The shaft joins the turning bell of a drone's propeller motor to its fixed base. It must go in and come out without pressing on the bearings' balls.

Heights from the base's underside, mm:

- Two 696 ball bearings, 6 bore, at 2.5–7.5 and 19–24, already pressed into the base
- Mounting plate's face at 0
- Bell's hub: bore 6.10 from 24 to 29.4, then a recess 7.5 across up to its top face at 31
- Propeller bore 4.0, from 31 to 38, to be centred; a flat plate closes it at 38
- Retained below the lower bearing by a DIN 6799 size 4 clip over a 0.2 shim
- Propeller pulls the bell up with 35 N; 6,300 rpm; 0.9 N m peak
- Open to rain and spray
- 1,600 a year

Wet running and a sliding bearing fit call for a hard stainless steel: 420, turned soft with stock on the journal, then hardened and ground.

The journal is 5.99 mm, so it slides through both bearings. Above 24 mm the shaft steps up to 6.12 mm for a 0.02 mm press in the bell's hub. That press is made on the bench, away from the bearings.

A head of 7.2 mm sits on the floor of the hub's recess. The propeller's pull therefore goes from hub to head as a positive stop, down the shaft, and through the clip and shim to the lower bearing. The clip's groove, 4 mm in diameter and 0.75 wide, lies from 1.55 to 2.3 mm, just under the shim.

The top is a 3.96 mm pilot for the propeller. It ends at 37 mm, 1 mm under the closing plate, so the plate clamps the hub and not the shaft. A 0.5 mm radius eases the pilot's root.

CAD program (FreeCAD, mm):

```python
"""Motor shaft."""

import math

import FreeCAD as App
import Part
from FreeCAD import Vector

MOTOR_H = 31
COLUMN_H = 24
RECESS_H = 2.5
JOURNAL = 5.99
SHAFT_END, SHAFT_PRESS, SHAFT_HEAD_D, SHAFT_HEAD_H, PILOT_D, PILOT_H = 0.3, 0.02, 7.2, 1.6, 4, 6
CAP_BORE = 6.1
PILOT_ROOT = 0.5
CLIP_GROOVE = 4
CLIP_GROOVE_W = 0.75
SHIM_T = 0.2
CLIP_Z = RECESS_H - SHIM_T - CLIP_GROOVE_W
LEAD_IN = 0.3


def outline(points):
    """Edges through points (x, z) in the XZ plane."""
    return Part.makePolygon([Vector(x, 0, z) for x, z in points]).Edges


journal, press, pilot, groove_top = JOURNAL / 2, (CAP_BORE + SHAFT_PRESS) / 2, PILOT_D / 2 - 0.02, CLIP_Z + CLIP_GROOVE_W

body = outline([(0, SHAFT_END), (journal - LEAD_IN, SHAFT_END), (journal, SHAFT_END + LEAD_IN), (journal, CLIP_Z),
                (CLIP_GROOVE / 2, CLIP_Z), (CLIP_GROOVE / 2, groove_top), (journal, groove_top), (journal, COLUMN_H),
                (press, COLUMN_H + LEAD_IN), (press, MOTOR_H - SHAFT_HEAD_H), (SHAFT_HEAD_D / 2, MOTOR_H - SHAFT_HEAD_H),
                (SHAFT_HEAD_D / 2, MOTOR_H - PILOT_ROOT), (pilot + PILOT_ROOT, MOTOR_H - PILOT_ROOT)])

# rounded root of the pilot
mid = PILOT_ROOT * (1 - math.sqrt(0.5))
root = Part.Arc(Vector(pilot + PILOT_ROOT, 0, MOTOR_H - PILOT_ROOT),
                Vector(pilot + mid, 0, MOTOR_H - PILOT_ROOT + mid),
                Vector(pilot, 0, MOTOR_H)).toShape()

tip = outline([(pilot, MOTOR_H), (pilot, MOTOR_H + PILOT_H - LEAD_IN), (pilot - LEAD_IN, MOTOR_H + PILOT_H),
               (0, MOTOR_H + PILOT_H), (0, SHAFT_END)])

section = Part.Face(Part.Wire(body + [root] + tip))
shaft = section.revolve(Vector(0, 0, 0), Vector(0, 0, 1), 360)

result = shaft
Part.show(result)
```
